Design the housing that closes the front of a valve cartridge and carries the bearings of a small feedback shaft. Heights are from the cartridge's seat face, outward.

The cartridge offers a Ø41 spigot to 3 mm, an O-ring for a Ø41 bore from 3 to 5.5 mm, and an M40 x 1.5 male thread from 5.5 to 13.5 mm. A Ø20 sleeve turns inside up to 23 mm, followed by a Ø19 nut to 27.5 mm. Both enter from the front.

Two Ø24 bearings sit from 27.5 to 39.5 mm on a 1 mm shim, Ø21 inside, which may vary by 0.6 mm. A headless M26 x 1 ring, 9.5 mm long, clamps them from the front and follows the shim.

The press leaves Ø45 up to 29 mm and Ø34 up to 54 mm. Inside is leak oil at 1 bar. The shaft loads the bearings with up to 260 N along the axis. Yearly need: 300.

Everything here is concentric, so the nose is turned from C45 and blackened. Spigot bore, bearing seat and both threads share one axis.

The rear cap is Ø44.9 and 21.5 mm long, which passes the press bore. Its Ø41 bore runs to 5.5 mm, so the O-ring seals on a plain wall before the thread starts. A relief behind the M40 thread gives the tool a run-out.

A Ø21 throat lets the Ø20 sleeve through and leaves a shoulder at 26.5 mm for the shim. The Ø24 seat follows, then the M26 thread from 41 to 47.5 mm. The clamping ring sits wholly inside and can follow the shim either way.

The front is Ø30.5, which leaves 2.25 mm of wall outside the M26 thread. A 0.8 mm fillet eases the step to the cap. The rim rises to 50.5 mm and has two notches, 4 mm wide, so a face spanner can tighten the nose from the front.

CAD program (CadQuery, mm):

```python
"""Nose."""

import cadquery as cq

EDGE = 0.5  # edge break and lead-in
CART_SHOULDER = 64.5
NOSE_PILOT_D = 41
NOSE_THREAD_D = 40
CART_THREAD = (70, 78)
BEARING = (12, 24, 6)  # 71901
CAP_D, CAP_H, NOSE_D, NOSE_H, NOSE_FILLET = 44.9, 21.5, 30.5, 50.5, 0.8
RIM_D, RIM_Z = 29.5, 47.5
CAP_THREAD, CAP_DEPTH, CAP_RELIEF_D = (CART_THREAD[0] - CART_SHOULDER, 15), 18.5, 40.4
THROAT_D, BEARING_SHOULDER = 21, 26.5
GLAND_THREAD_D = 26
NOSE_RELIEF = (39, 41)
NOSE_RELIEF_D = 26.4
NOTCH_W = 4


def turned(outline):
    """Revolves an outline of (diameter, height) about Z."""
    points = [(d / 2, z) for d, z in outline]
    return cq.Workplane("XZ").polyline(points).close().revolve(360, (0, 0, 0), (0, 1, 0))


def disc(diameter, z0, z1):
    return cq.Workplane("XY", origin=(0, 0, z0)).circle(diameter / 2).extrude(z1 - z0)


def shaft_outline(steps):
    """The closed outline of a solid of revolution from its (diameter, height) steps."""
    return [(0, steps[0][1]), *steps, (0, steps[-1][1])]


def inner_corner(diameter, z):
    """The root of a turned shoulder."""
    r = diameter / 2 + 0.1
    return cq.selectors.BoxSelector((-r, -r, z - 0.1), (r, r, z + 0.1), boundingbox=True)


NOSE_OUTSIDE = [(CAP_D, 0), (CAP_D, CAP_H - EDGE), (CAP_D - 2 * EDGE, CAP_H), (NOSE_D, CAP_H),
                (NOSE_D, RIM_Z - EDGE), (RIM_D, RIM_Z), (RIM_D, NOSE_H - EDGE), (RIM_D - 2 * EDGE, NOSE_H)]
CAP_BORE = [(NOSE_PILOT_D + 2 * EDGE, 0), (NOSE_PILOT_D, EDGE), (NOSE_PILOT_D, CAP_THREAD[0]), (NOSE_THREAD_D, CAP_THREAD[0]),
            (NOSE_THREAD_D, CAP_DEPTH), (THROAT_D, CAP_DEPTH)]
NOSE_BORE = [(THROAT_D, BEARING_SHOULDER), (BEARING[1], BEARING_SHOULDER), (BEARING[1], NOSE_RELIEF[0] - EDGE), (BEARING[1] + EDGE, NOSE_RELIEF[0]),
             (GLAND_THREAD_D, NOSE_RELIEF[0]), (GLAND_THREAD_D, RIM_Z), (NOSE_RELIEF_D, RIM_Z), (NOSE_RELIEF_D, NOSE_H)]

# two spanner notches
notches = cq.Workplane("XY", origin=(0, 0, RIM_Z)).rect(NOSE_D, NOTCH_W).extrude(NOSE_H - RIM_Z)

result = (
    turned(shaft_outline(NOSE_OUTSIDE))
    .edges(inner_corner(NOSE_D, CAP_H))
    .fillet(NOSE_FILLET)
    .cut(turned(shaft_outline(CAP_BORE + NOSE_BORE)))
    .cut(disc(CAP_RELIEF_D, CAP_THREAD[1], CAP_DEPTH))
    .cut(disc(NOSE_RELIEF_D, *NOSE_RELIEF))
    .cut(notches)
)
```
